The innermost member of a server rail carries the chassis and runs 325 mm on 3 mm balls. Taking the closed rail's front flange, the slide's centreline and this member's chassis-side face as datum, the balls run at ±11.6 and 5.2 out; standoffs (neck 4 by 2.1, head 7 by 1) drop in at 50, 230 and 450 and move back 8, to rest 2.3 above the centreline, with the chassis 0.5 away and up to 149 N on the front one. It also holds a server latch pivoted at 28, 2 up, with a 4 mm spring lying from 18 to 26, 5.5 below the centreline; a lock leaf fixed at 270.5 and 278.5; and a 26.5 mm long buffer centred at 350; closed, it pushes a catch aside at 479, 2.2 up, and grips a 9 mm soft bulb at 519; 200,000 a year.

The standoffs decide the web. Each gets a J-slot 4.4 mm wide for its 4 mm neck, with an 8 mm mouth that opens upward through the section's corner, and a short leg running 8 mm back. The middle slot is the weak section: if the chassis rests only on its end standoffs, 149 N × 180 mm = 27 N·m acts there, and over about 106 mm³ that gives 253 MPa. S355 strip of 1.2 mm bears it.

The section is roll formed, symmetric, with the raceways on the outside of its walls. Everything else is pierced or bent from the web: a tab 16.5 mm long inside the buffer, a 6 mm tab that works the catch, and a seat with a prong for the latch spring, which lies in a window so that it needs less depth. The rear end is a fork with a 7.6 mm throat before a 9.1 mm round, so the bulb must squeeze to enter and then sits free.

The part in FreeCAD (millimetres):

```python
"""Inner member."""

import FreeCAD as App
import Part
from FreeCAD import Vector
from math import cos, pi, radians, sin

OPENING = 450.85
HEIGHT = 37
CHASSIS = 424
CHASSIS_GAP = 0.5
J_SLOTS = (50, 230, 450)
J_WIDTH, J_MOUTH, J_SEAT, J_LEG = 4.4, 8, 2.5, 8
T, R, INNER_T, INNER_R, CAGE_T = 1.5, 1.2, 1.2, 1, 0.5  # strips and their inside bend radii
BALL = 3
CROWN, FLANK = 0.05, 30  # raceway: its radius over the ball's, and half its angle
INNER_LIP = INNER_T + 0.02
BALL_PLAY = 0.01  # at each raceway; balls are graded to suit
GROOVE = BALL / 2 + BALL_PLAY + CROWN
FRONT = 2
SLIDE_END = 526
INNER_TRAVEL = 325
MIDDLE_BACK = -0.6
INNER_BACK = (CHASSIS - OPENING) / 2 + CHASSIS_GAP
INNER_FACE = INNER_BACK + INNER_T
CAGE_GAP, CAGE_SLACK = 0.3, 1  # retainers from the intermediate web, and from the tabs that keep them in step
SIN, COS = sin(radians(FLANK)), cos(radians(FLANK))
OUTER_ROW = HEIGHT / 2 - T - BALL / 2 - BALL_PLAY  # y and z of the ball rows
OUTER_ROW_Z = MIDDLE_BACK - R - T - (GROOVE + R + T) * SIN
INNER_ROW = OUTER_ROW + 2 * CROWN - (2 * GROOVE + T) * COS
INNER_ROW_Z = OUTER_ROW_Z - (2 * GROOVE + T) * SIN
SHOULDER = (INNER_ROW_Z - INNER_FACE - INNER_R - (GROOVE + INNER_R + INNER_T) * SIN) / COS  # flat beside the inner raceway
INNER_WEB = INNER_ROW + CROWN - (GROOVE + INNER_R + INNER_T) * COS + SHOULDER * SIN
FRONT_STOP = 12
END_TONGUE = 7
LOCK_PLAY = 1  # each lock drops in this far before its end stop
INNER_CAGE = SLIDE_END - INNER_TRAVEL - FRONT_STOP - 2 * CAGE_SLACK
INNER_CAGE_AT = (FRONT_STOP + CAGE_SLACK + INNER_TRAVEL / 2, 0, MIDDLE_BACK - T - CAGE_GAP)
HOME_STOP = INNER_CAGE_AT[0] + INNER_CAGE + CAGE_SLACK
BUFFER_LENGTH = HOME_STOP - FRONT_STOP - INNER_TRAVEL  # it meets the front stop right out, and the home stop closed
BUFFER_AT = (HOME_STOP - BUFFER_LENGTH / 2, 0, INNER_FACE)
BUFFER_HEIGHT = INNER_CAGE_AT[2] - CAGE_T - CAGE_GAP - INNER_FACE
BUFFER_GIVE = 5
BUFFER_TAB_Y, BUFFER_TAB = -5.3, BUFFER_LENGTH - 2 * BUFFER_GIVE  # the steel inside it would meet the front stop by itself
DETENT_AT = (SLIDE_END + T / 2, 0, INNER_BACK)
BULB_X = -7.5
BULB = 9
THROAT = 7.6
LEAF_RIVET = 2
LEAF_RIVETS = (-14, -6)
LOCK_ARM = 50
LOCK_AT = (FRONT_STOP - T + INNER_TRAVEL - LOCK_PLAY - LOCK_ARM, 0, INNER_FACE)
RIVET = 3
PRONG_LENGTH = 2.5
CATCH_PIVOT = (495, 4.1)
CATCH_PEAK = (-16.5, -1.9)
CAM, CAM_LENGTH = CATCH_PIVOT[0] + CATCH_PEAK[0] + 0.5, 6  # the inner member's tab that works it
LATCH_PIVOT = (28, 2)
LATCH_OUTER = 4
LATCH_FITTED = 8
LATCH_SPRING = (-2, -7.5)
SEAT_LENGTH = 5
LATCH_SEAT = (LATCH_PIVOT[0] + LATCH_SPRING[0] - LATCH_FITTED, LATCH_PIVOT[1] + LATCH_SPRING[1])


def strip(bends, leg, t):
    """Section of a strip that starts along x: (flat, angle, inside radius) for each bend, then a leg."""
    # out along one side, across the end, and back along the other: (straight, angle, radius)
    moves = [(flat, angle, radius + (t if angle > 0 else 0)) for flat, angle, radius in bends]
    moves += [(leg, 90, 0), (t, 90, 0)]
    straight = leg
    for flat, angle, radius in reversed(bends):
        moves.append((straight, -angle, radius + (0 if angle > 0 else t)))
        straight = flat
    moves.append((straight, 90, 0))

    edges = []
    start = here = Vector(0, 0, 0)
    way = 0
    for straight, angle, radius in moves:
        turn = radians(angle)
        if straight:
            end = here + Vector(straight * cos(way), 0, straight * sin(way))
            edges.append(Part.LineSegment(here, end).toShape())
            here = end
        if radius:
            r = radius if angle > 0 else -radius
            middle, end = [
                here + Vector(r * (sin(way + a) - sin(way)), 0, r * (cos(way) - cos(way + a)))
                for a in (turn / 2, turn)
            ]
            edges.append(Part.Arc(here, middle, end).toShape())
            here = end
        way += turn
    edges.append(Part.LineSegment(here, start).toShape())
    return Part.Face(Part.Wire(edges))


def place(shape, origin, heading):
    """Turns a shape from x to heading (degrees), and moves it to origin."""
    return shape.rotated(Vector(0, 0, 0), Vector(0, 0, 1), heading).translated(Vector(*origin))


def flange(origin, heading, bends, leg, t, width):
    """A bent strip that starts at origin along heading (degrees from x), and bends up."""
    solid = strip(bends, leg, t).extrude(Vector(0, width, 0))
    return place(solid.translated(Vector(0, -width / 2, 0)), origin, heading)


def channel(start, end, bends, leg, t):
    """A symmetric section along x with its web's back on z = 0."""
    middle = ((start + end) / 2, 0, 0)
    return flange(middle, 90, bends, leg, t, end - start).fuse(
        flange(middle, -90, bends, leg, t, end - start)
    ).removeSplitter()


def tab(body, face, heading, width, rise, t, *ears):
    """Cuts a tab free in a web and bends it up. face: the foot of its outer face, on the sheet's far side.

    An ear adds to its outline: (from height, to height, middle across, width)."""
    radius, allowance = t / 2, pi / 2 * t
    along = App.Rotation(Vector(0, 0, 1), heading).multVec(Vector(1, 0, 0))
    root = Vector(*face) - along * (radius + t)

    blade = [(radius, rise, 0, width), *ears]
    low_side = min(across - wide / 2 for _, _, across, wide in blade)
    high_side = max(across + wide / 2 for _, _, across, wide in blade)
    length = allowance + max(high for _, high, _, _ in blade) - radius + t
    room = Part.makeBox(length, high_side - low_side + 2 * t, t, Vector(0, low_side - t, 0))
    bent = flange(root, heading, [(0, 90, radius)], rise - radius, t, width)
    for low, high, across, wide in ears:
        ear = Part.makeBox(t, wide, high - low, Vector(radius, across - wide / 2, t + low))
        bent = bent.fuse(place(ear, root, heading))
    return body.cut(place(room, root, heading)).fuse(bent)


def plate(outline, *rounds):
    """A flat piece as thick as the web. rounds: (radius, corners of the outline)."""
    points = [Vector(a, b, 0) for a, b in outline + outline[:1]]
    solid = Part.Face(Part.makePolygon(points)).extrude(Vector(0, 0, INNER_T))
    for radius, corners in rounds:
        edges = [
            edge for edge in solid.Edges
            if any(all(abs(v.X - a) < 1e-4 and abs(v.Y - b) < 1e-4 for v in edge.Vertexes) for a, b in corners)
        ]
        solid = solid.makeFillet(radius, edges)
    return solid


corner = (INNER_WEB, 90 + FLANK, INNER_R)
mouth, half, funnel = J_MOUTH / 2, J_WIDTH / 2, INNER_WEB - 1.2
j_outline = [(-mouth, INNER_WEB), (-mouth, funnel), (-half, funnel - 1.8), (-half, J_SEAT - half),
             (J_LEG + half, J_SEAT - half), (J_LEG + half, J_SEAT + half), (half, J_SEAT + half),
             (half, funnel - 1.8), (mouth, funnel), (mouth, INNER_WEB)]
j_slot = plate(j_outline, (0.8, j_outline[1:3] + j_outline[6:9]), (2, j_outline[3:6]))
fork = [(0, THROAT / 2), (3.2, THROAT / 2), (4.7, END_TONGUE / 2 + 2.1), (-BULB_X + 1, END_TONGUE / 2 + 2.1)]
fork += [(a, -b) for a, b in reversed(fork)]
detent = plate(fork, (0.8, fork)).fuse(Part.makeCylinder(BULB / 2 + 0.05, INNER_T))
x, y = LATCH_SEAT

part = channel(FRONT, SLIDE_END, [corner, (SHOULDER, -2 * FLANK, GROOVE)], INNER_LIP, INNER_T)
part = part.cut(detent.translated(Vector(DETENT_AT[0] + BULB_X, 0, 0)))
for at in J_SLOTS:  # the mouths open upward through the corner
    part = part.cut(j_slot.translated(Vector(at, 0, 0)))
    part = part.cut(flange((at, INNER_WEB, 0), 90, [(0, *corner[1:])], 0.05, INNER_T, J_MOUTH))

for at in LEAF_RIVETS:
    part = part.cut(Part.makeCylinder((LEAF_RIVET + 0.1) / 2, INNER_T, Vector(LOCK_AT[0] + at, 0, 0)))
part = part.cut(Part.makeCylinder((RIVET + 0.1) / 2, INNER_T, Vector(*LATCH_PIVOT, 0)))
low, high = y - LATCH_OUTER / 2 - 0.1, y + LATCH_OUTER / 2 + 0.1
window = [(x, low), (x + LATCH_FITTED + 0.5, low), (x + LATCH_FITTED + 0.5, high), (x, high)]
part = part.cut(plate(window, (0.6, window)))  # the latch's spring lies in it
part = tab(part, (x - SEAT_LENGTH / 2, y + INNER_T / 2, 0), 90, SEAT_LENGTH, 3.2, INNER_T,  # its seat and prong, and the latch's rest
           (INNER_T / 2, 2.1, -(SEAT_LENGTH + PRONG_LENGTH) / 2, PRONG_LENGTH))
part = tab(part, (BUFFER_AT[0], BUFFER_TAB_Y, 0), 90, BUFFER_TAB, BUFFER_HEIGHT, INNER_T)  # carries the buffer
part = tab(part, (CAM, CATCH_PIVOT[1] + CATCH_PEAK[1] + 0.02, 0), -90, CAM_LENGTH, INNER_CAGE_AT[2] - INNER_FACE, INNER_T)  # works the catch

result = part.removeSplitter()
Part.show(result)
```
